The grounds of a table coffee grinder fall into a small wooden drawer. This is its visible face. Datum: the surface that the drawer slides on, midway between the posts.
- The opening is 70 mm wide between round posts and 37 mm high.
- The drawer's sides are 36.5 mm high, with outer faces 69.2 mm apart. Each ends in a tongue 3 mm thick and 5 mm long, flush with the outer face.
- The floor is 3 mm thick with its underside 4 mm up. It needs support along its front edge.
- A turned pull with a peg 5.9 mm across and 6 mm long goes in the middle. Fingertips must get behind its head, which is 14.5 mm across.
- The pull may be tugged with 50 N.
- Joints shouldn't show from the front. Dry use, 20,000 a year.

Beech, 10 mm thick, gives room for joints behind and a pull in front. It is sawn and routed on both faces, then stained and lacquered with the back and peg hole covered, since they are glued or meet coffee.

The face is 69.2 × 36 mm. That leaves 0.4 mm at each side and 0.5 mm above and below, so it doesn't drag on the base. A 30° bevel, 3 mm wide, frames it.

At the back, open rebates 3 mm wide and 5 mm deep take the sides' tongues, and over 3 mm of wood in front hides them, even at the bevelled edge. A groove 3.3 mm wide and 2 mm deep holds the floor.

A round recess, 21 mm across and 1.2 mm deep, gives fingertips more room behind the pull. The 6 mm peg hole goes 6.5 mm below it, with space for glue at the bottom, and 2.3 mm of wood remains. The peg's glued surface carries 50/111 mm² = 0.45 MPa.

The part in CadQuery (millimetres):

```python
"""Drawer front. Lies on its back, face up, with the origin in the middle of the back.

In the grinder +Y points up, and the surface that the drawer slides on is at y = -18.5.
"""

from math import radians, tan
import cadquery as cq

POST_D = 16
POST_AT = 43
GLUE_GAP = 0.3
DRAWER_PLAY = 0.4
DRAWER_W = 2 * (POST_AT - POST_D / 2 - DRAWER_PLAY)
DRAWER_H = 36.5
FRONT_T, FRONT_LIFT = 10, 0.5
BEVEL_W, BEVEL_ANGLE = 3, 30
RECESS_D, RECESS_DEPTH = 21, 1.2
PEG_HOLE = 6
PEG_HOLE_DEPTH = 6.5
TRAY_T, HOUSING = 5, 2  # thickness of the drawer's sides; depth of the floor's groove, and what the sides lose at their tongues
FLOOR_T, FLOOR_Z = 3, 4
HOUSED_W = DRAWER_W - 2 * (TRAY_T - HOUSING)
FRONT_H = DRAWER_H - FRONT_LIFT
FRONT_GROOVE_Y = FLOOR_Z - FRONT_LIFT - FRONT_H / 2  # lower flank of the floor's groove
FLOOR_GROOVE_W = FLOOR_T + GLUE_GAP

slope = tan(radians(BEVEL_ANGLE))
bevel_h = BEVEL_W * slope
recess_z = FRONT_T - RECESS_DEPTH

front = (
    cq.Workplane("XY")
    .rect(DRAWER_W, FRONT_H)
    .extrude(FRONT_T - bevel_h)
    .faces(">Z")
    .workplane()
    .rect(DRAWER_W, FRONT_H)
    .extrude(bevel_h, taper=90 - BEVEL_ANGLE)
)

# recess and peg hole
recess = (
    cq.Workplane("XZ")
    .polyline([
        (0, FRONT_T),
        (RECESS_D / 2, FRONT_T),
        (RECESS_D / 2 - RECESS_DEPTH / slope, recess_z),
        (PEG_HOLE / 2, recess_z),
        (PEG_HOLE / 2, recess_z - PEG_HOLE_DEPTH),
        (0, recess_z - PEG_HOLE_DEPTH),
    ])
    .close()
    .revolve(360, (0, 0), (0, 1))
)

rebates = (
    cq.Workplane("XY")
    .rarray(DRAWER_W, 1, 2, 1)
    .rect(DRAWER_W - HOUSED_W, FRONT_H)
    .extrude(TRAY_T)
)

groove = (
    cq.Workplane("XY")
    .center(0, FRONT_GROOVE_Y)
    .box(DRAWER_W, FLOOR_GROOVE_W, HOUSING, centered=(True, False, False))
)

result = front.cut(recess).cut(rebates).cut(groove)
```
